Please design the plate that closes the top of a crane pillar and carries its slewing ring. Datum is the pillar axis.

The pillar is a steel tube, 245 outside, wall 10, welded underneath. Eight ribs, 10 thick, stand against it every 45° and reach out to radius 170. The ring's outer race is 330 across and takes sixteen M12 bolts from below on a 305 circle, the first 11.25° from a rib. It must be centred. The inner race turns, with its underside 4 above the outer's. Its screws sit on a 180 circle in 20 mm sinks and are tightened from inside the pillar.

A swing brake presses a 13 mm round pad radially inward at radius 175.

The load is 4.1 kN m of tilting in the load test, with about 3 kN down. Indoors, painted. 200 a year.

The plate is welded to the pillar and its ribs, so I use S235. It is laser-cut from 20 mm plate, with 2 mm to spare all round the rim. After welding, the ring's seat and the rim, on which the brake rubs, are machined in one setting so that they run true with each other, and both stay free of paint.

The brake sets the outside: 350 diameter puts the rim at radius 175, and 20 mm of thickness leaves 3.5 mm above and below the 13 mm pad. A recess 330.2 across and 2 deep centres the ring with 0.2 of play. The inner race still clears its floor by 4.

The bore is 200. That just uncovers the 20 mm sinks on the 180 circle, so a key reaches every screw, and it leaves a ledge 12.5 wide inside the pillar's bore.

Sixteen 13.5 holes lie in pairs between the ribs, about 25 mm from each rib's face, which leaves room for a socket. The most loaded bolt sees 4 × 4.1 kN m / (16 × 0.305 m) = 3.4 kN, little for an M12.

The part in FreeCAD (millimetres):

```python
"""Top flange."""

import math

import FreeCAD as App
import Part
from FreeCAD import Vector

CLEAR = {3: 3.4, 4: 4.5, 5: 5.5, 6: 6.6, 8: 9, 10: 11, 12: 13.5, 20: 22}


def circle_of(across, count, start=0):
    """Points evenly spaced on a bolt circle."""
    return [(across / 2 * math.cos(a), across / 2 * math.sin(a)) for a in (math.radians(start + 360 * k / count) for k in range(count))]


FLANGE_D, FLANGE_BORE, FLANGE_T, FLANGE_RECESS = 350, 200, 20, 2
RING_D = 330
RING_SEAT_D = RING_D + 0.2
RING_BOLTS = circle_of(305, 16, 11.25)

flange = Part.makeCylinder(FLANGE_D / 2, FLANGE_T)
flange = flange.cut(Part.makeCylinder(FLANGE_BORE / 2, FLANGE_T + 2, Vector(0, 0, -1)))
# centres the slewing ring
flange = flange.cut(Part.makeCylinder(RING_SEAT_D / 2, FLANGE_RECESS + 1, Vector(0, 0, FLANGE_T - FLANGE_RECESS)))
flange = flange.cut([Part.makeCylinder(CLEAR[12] / 2, FLANGE_T + 2, Vector(x, y, -1)) for x, y in RING_BOLTS])

result = flange
Part.show(result)
```
